- Front wall of an indoor patrol robot; it closes the body and aims the range sensors. 100 a year.
- Datum, mm: x from the centre line, y back from the foremost face, z above ground.
- Three sonars at z 158: (0, 0) facing ahead, (±133, 11) turned 22° outward. Each has two 16 mm cans 22 apart and M2 screws 46 apart.
- Seven infrared rangers, view 30 × 9, 2.9 mm thread-forming screws 37 apart: level at (0, 0, 83); upright at (±87, 0, 91.5), (±133, 11, 91.5) and, facing sideways, (±189, 72, 124).
- Floor plate: underside z 60.8; M3 nuts at (±55, 10), (±129, 20).
- Lid: underside rises 20° from z 180; M3 screws from above at (±61, 7.5).
- Side panels, M3 screws from outside: upright inner face x ±188.8 at (y 73, z 83); face leaning in 39° at (±178, 54, 166).
- Seven spare 2.4 mm holes: (0, 0, 102), (±69, 0, 127), (±174, 39, 101) and (±174, 39, 134).
- A hand may press 130 N on the lid's front edge.

Every sensor needs a flat seat at its own angle, so the wall is one sheet with seven flat faces and six upright bends: about 22°, 28° and 40° on each side. All windows are laser-cut in the flat, and only the bends then decide where a sensor points. At 100 a year this needs no special die.

The sheet is 1.2 mm 5052-H32, powder coated. Two lugs, 34 mm wide, carry the lid. A hand right over one of them puts all the 130 N on it: on an 8 mm lever that gives 1040 N mm over 8.2 mm³, or 127 MPa against a yield of 193.

The lid and side screws come from outside and their far ends are out of reach, so those holes are 4.2 mm, for pressed-in nuts. The floor plate has its own nuts; its four lugs lie beneath it with 3.4 mm clearance holes. The outermost faces run back 30 mm in line with the side panels' inner faces, where they lap the panels and give the side-facing rangers their seats.

The part in build123d (millimetres):

```python
"""Nose. x and z are the brief's; the foremost face lies at y = -200, so the brief's y is this y + 200."""

from collections import namedtuple
from math import acos, degrees, tan
from build123d import *

SIDES = (-1, 1)
SKIN = 1.2
LID_T = 2
CLEAR = {2: 2.4, 2.5: 2.9, 3: 3.4, 4: 4.5}  # clearance holes
CLINCH_HOLE = {3: 4.2, 4: 5.4}
HALF_WIDTH = 190
NOSE_X, NOSE_Y = 106, -200
CHEEK_X, CHEEK_Y = 160, -178
CORNER_Y, WAIST_Y = -144, 97
TAIL_Y = 236
TAIL_WALL_X, TAIL_WALL_Y = 112, TAIL_Y - SKIN  # the robot's rear wall, which does not shape this part
DECK_X = 110
DECK_FRONT = -8
HEM_Z = 62
CREASE_Z = 152
BROW_Z = 182
DECK_Z = 252
LAP_X = HALF_WIDTH - SKIN
LAP_TOP = 150
LAP_FRONT = -114
TAB_Z = HEM_Z - 2 * SKIN
FLOOR_SCREW_IN = 10
SKIRT_FRONT_SCREW = (-127, 83)
SHOULDER_FRONT_SCREW = (-146, 18.5)
SLOPE_FRONT_SCREW = (61, 8)
SONAR_Z = 158
SONAR_CANS = 22
SONAR_D = 16
SONAR_SCREWS = 46
RANGER_SCREWS = 37
RANGER_WINDOW = (30, 9)
RANGER_X, RANGER_Z, RANGER_MIDDLE_Z, RANGER_SIDE = 87, 91.5, 83, (-128, 124)
NOSE_HOLES, CORNER_HOLES, BROW_GAP, BROW_LUG = [(-69, 127), (0, 102), (69, 127)], (101, 134), 3.5, 34
FLIP = Rot(180, 0, 0)


def level(z, up=1):
    return Plane((0, 0, z), x_dir=(1, 0, 0), z_dir=(0, 0, up))


def facing(x, y, z, at):
    """The plane with that normal, at that distance from the origin."""
    return Plane(Vector(x, y, z) * at, z_dir=(x, y, z))


def wall(a, b, side=1):
    """The upright outside face between two corners of the plan's left half, or its twin; its origin lies under its middle."""
    a, b = (Vector(side * x, y) for x, y in (a, b)[::side])
    return Plane((a + b) / 2, x_dir=b - a, z_dir=(b - a).cross(Vector(0, 0, 1)))


def meet(a, b, c):
    """The point that three planes share."""
    p, q, r = a.z_dir, b.z_dir, c.z_dir
    return (q.cross(r) * p.dot(a.origin) + r.cross(p) * q.dot(b.origin) + p.cross(q) * r.dot(c.origin)) / p.dot(q.cross(r))


def on(plane, u, v, turn=0):
    return plane.location * Pos(u, v) * Rot(0, 0, turn)


def pair(place, apart):
    return [place * Pos(s * apart / 2, 0) for s in SIDES]


def behind(seats, grip):
    """The far side of what a screw goes through."""
    return [seat * Pos(0, 0, -grip) * FLIP for seat in seats]


PLAN = [(NOSE_X, NOSE_Y), (CHEEK_X, CHEEK_Y), (LAP_X, CORNER_Y), (LAP_X, WAIST_Y + 1.5), (TAIL_WALL_X, TAIL_WALL_Y)]
FRONT, REAR = wall((-NOSE_X, NOSE_Y), PLAN[0]), wall(PLAN[-1], (-TAIL_WALL_X, TAIL_WALL_Y))
CHEEK, CORNER, LAP, HAUNCH = ({s: wall(a, b, s) for s in SIDES} for a, b in zip(PLAN, PLAN[1:]))
SKIRT = {s: Plane((s * HALF_WIDTH, 0, 0), x_dir=(0, s, 0), z_dir=(s, 0, 0)) for s in SIDES}
SHOULDER = {s: Plane((s * HALF_WIDTH, 0, CREASE_Z), x_dir=(0, s, 0), z_dir=(s * (DECK_Z - CREASE_Z), 0, HALF_WIDTH - DECK_X)) for s in SIDES}
UNDERSIDE = level(TAB_Z, -1)
SLOPE = Plane((0, NOSE_Y, BROW_Z), x_dir=(1, 0, 0), z_dir=(0, BROW_Z - DECK_Z, DECK_FRONT - NOSE_Y))
UNDER_SLOPE = SLOPE.offset(-LID_T)


def on_side(planes, side, y, v, turn=0):
    return on(planes[side], side * y, v, side * turn)


def twins(plane, *spots):
    return [on(plane, s * x, y) for x, y in spots for s in SIDES]


def under_wall(face, *along):
    return [on(face, u, TAB_Z) * Pos(0, 0, -FLOOR_SCREW_IN) * Rot(90, 0, 0) for u in along]


LID_FRONT = twins(SLOPE, SLOPE_FRONT_SCREW)
SIDE_FRONT = {s: [on_side(SKIRT, s, *SKIRT_FRONT_SCREW), on_side(SHOULDER, s, *SHOULDER_FRONT_SCREW)] for s in SIDES}
NOSE_FLOOR = [(FRONT, under_wall(FRONT, -55, 55)), *((CHEEK[s], under_wall(CHEEK[s], 0)) for s in SIDES)]
TAIL_FLOOR = [(REAR, under_wall(REAR, -80, 80)), *((HAUNCH[s], under_wall(HAUNCH[s], -50 * s, 58 * s)) for s in SIDES)]
NOSE_FLOOR_SEATS, TAIL_FLOOR_SEATS = ([seat for _, seats in rows for seat in seats] for rows in (NOSE_FLOOR, TAIL_FLOOR))
SONARS = [on(face, 0, SONAR_Z) for face in (CHEEK[-1], FRONT, CHEEK[1])]
RANGER_ROWS = {s: [on(FRONT, s * RANGER_X, RANGER_Z, -90 * s), on(CHEEK[s], 0, RANGER_Z, -90 * s), on_side(SKIRT, s, *RANGER_SIDE, -90) * Pos(0, 0, -SKIN)] for s in SIDES}
RANGERS = [*RANGER_ROWS[-1][::-1], on(FRONT, 0, RANGER_MIDDLE_Z, 180), *RANGER_ROWS[1]]
SONAR_SEATS = [seat for place in SONARS for seat in pair(place, SONAR_SCREWS)]
RANGER_SEATS = [seat for place in RANGERS for seat in pair(place, RANGER_SCREWS)]
Flat = namedtuple("Flat", "plane corners parent corner_r", defaults=(None, 0))


def bounded(plane, *limits):
    """The corners of the part of a plane that lies within other planes, which are given in turn."""
    return [meet(plane, a, b) for a, b in zip(limits, limits[1:] + limits[:1])]


def tab(plane, root, parent, at, width, beyond=6):
    """A lug in plane, bent off the flat number parent that lies in root, and carrying a screw at the given point."""
    along = plane.z_dir.cross(root.z_dir).normalized()
    foot = meet(plane, root, Plane(at, z_dir=along))
    out = at - foot - plane.z_dir * (at - foot).dot(plane.z_dir)
    tip = foot + out + out.normalized() * beyond
    return Flat(plane, [p + along * (k * width / 2) for p, k in ((foot, -1), (foot, 1), (tip, 1), (tip, -1))], parent, 3)


def folded(t, flats, r=None):
    """Sheet of thickness t, bent with the inside radius r. Each flat is given on one face of the sheet, to its sharp corners; the metal lies behind."""
    r = r or t
    setbacks, bends = [{} for _ in flats], []
    for child, flat in enumerate(flats):
        if flat.parent is not None:
            root = flats[flat.parent].plane
            angle = acos(root.z_dir.dot(flat.plane.z_dir))
            inward = sum(root.to_local_coords(p).Z for p in flat.corners) < 0
            edges = []
            for k, other in ((flat.parent, flat.plane), (child, root)):
                near = [abs(other.to_local_coords(p).Z) < 1e-4 for p in flats[k].corners]
                edges.append(next(i for i in range(len(near)) if near[i - 1] and near[i]))
                setbacks[k][edges[-1]] = (r + t * inward) * tan(angle / 2)
            bends.append((flat.parent, child, edges, angle, inward))
    outlines = []
    for flat, back in zip(flats, setbacks):
        p, normal = flat.corners, flat.plane.z_dir
        hand = 1 if sum(p[i - 1].cross(p[i]).dot(normal) for i in range(len(p))) > 0 else -1
        outlines.append(bounded(flat.plane, *(Plane(p[i], z_dir=normal.cross(p[i] - p[i - 1]) * hand).offset(back.get(i, 0)) for i in range(len(p)))))
    solids = []
    for flat, outline, back in zip(flats, outlines, setbacks):
        face = Face(Wire.make_polygon(outline))
        free = [p for i, p in enumerate(outline) if i not in back and (i + 1) % len(outline) not in back]
        if flat.corner_r and free:
            face = face.fillet_2d(flat.corner_r, [v for v in face.vertices() if any((Vector(v) - p).length < 1e-4 for p in free)])
        solids.append(Solid.extrude(face, flat.plane.z_dir * -t))
    for parent, child, (i, j), angle, inward in bends:
        normal = flats[parent].plane.z_dir
        along = normal.cross(flats[child].plane.z_dir).normalized()
        start = outlines[parent][i]
        spans = [sorted((outlines[k][e + n] - start).dot(along) for n in (-1, 0)) for k, e in ((parent, i), (child, j))]
        a, b = start + along * max(s[0] for s in spans), start + along * min(s[1] for s in spans)
        section = Face(Wire.make_polygon([a, b, b - normal * t, a - normal * t]))
        solids.append(Solid.revolve(section, degrees(angle), Axis(a + normal * (-r - t if inward else r), along)))
    return solids[0].fuse(*solids[1:])


def pierce(seats, d, reach=5):
    with Locations(*seats):
        Cylinder(d / 2, 2 * reach, mode=Mode.SUBTRACT)


def block(x, y, z, mode=Mode.ADD):
    """A box between the given limits."""
    with Locations((sum(x) / 2, sum(y) / 2, sum(z) / 2)):
        Box(abs(x[1] - x[0]), abs(y[1] - y[0]), abs(z[1] - z[0]), mode=mode)


def about(size):
    return -size / 2, size / 2


flats = [Flat(FRONT, bounded(FRONT, UNDERSIDE, CHEEK[1], UNDER_SLOPE, CHEEK[-1]))]
flats += [tab(UNDER_SLOPE, FRONT, 0, seat.position, BROW_LUG) for seat in behind(LID_FRONT, LID_T)]
flats += [tab(UNDERSIDE, FRONT, 0, seat.position, 30) for seat in NOSE_FLOOR[0][1]]
for s, (_, [floor_seat]) in zip(SIDES, NOSE_FLOOR[1:]):
    cheek, inside = len(flats), SHOULDER[s].offset(-SKIN)
    flats += [
        Flat(CHEEK[s], bounded(CHEEK[s], UNDERSIDE, FRONT, UNDER_SLOPE.offset(-0.4), CORNER[s]), 0),
        Flat(CORNER[s], bounded(CORNER[s], level(HEM_Z), CHEEK[s], inside, LAP[s]), cheek),
        Flat(LAP[s], bounded(LAP[s], level(HEM_Z), CORNER[s], level(LAP_TOP), facing(0, 1, 0, LAP_FRONT)), cheek + 1, 3),
        tab(inside, CORNER[s], cheek + 1, behind(SIDE_FRONT[s], SKIN)[1].position, 14),
        tab(UNDERSIDE, CHEEK[s], cheek, floor_seat.position, 24),
    ]
with BuildPart() as nose:
    add(folded(SKIN, flats))
    with BuildSketch(*map(Plane, SONARS)):
        SlotOverall(SONAR_CANS + SONAR_D + 0.6, SONAR_D + 0.6)
    with BuildSketch(*map(Plane, RANGERS)):
        RectangleRounded(*RANGER_WINDOW, 1)
    extrude(amount=2 * SKIN, both=True, mode=Mode.SUBTRACT)
    block(about(2 * SLOPE_FRONT_SCREW[0] - BROW_LUG), (NOSE_Y, NOSE_Y + SKIN), (BROW_Z - LID_T - BROW_GAP, BROW_Z), Mode.SUBTRACT)
    pierce(SONAR_SEATS, CLEAR[2])
    pierce([on(FRONT, *at) for at in NOSE_HOLES] + [on(CORNER[s], 0, z) for s in SIDES for z in CORNER_HOLES], CLEAR[2])
    pierce(RANGER_SEATS + NOSE_FLOOR_SEATS, CLEAR[3], 2)
    pierce(LID_FRONT + SIDE_FRONT[-1] + SIDE_FRONT[1], CLINCH_HOLE[3], 3.5)

result = nose.part
```
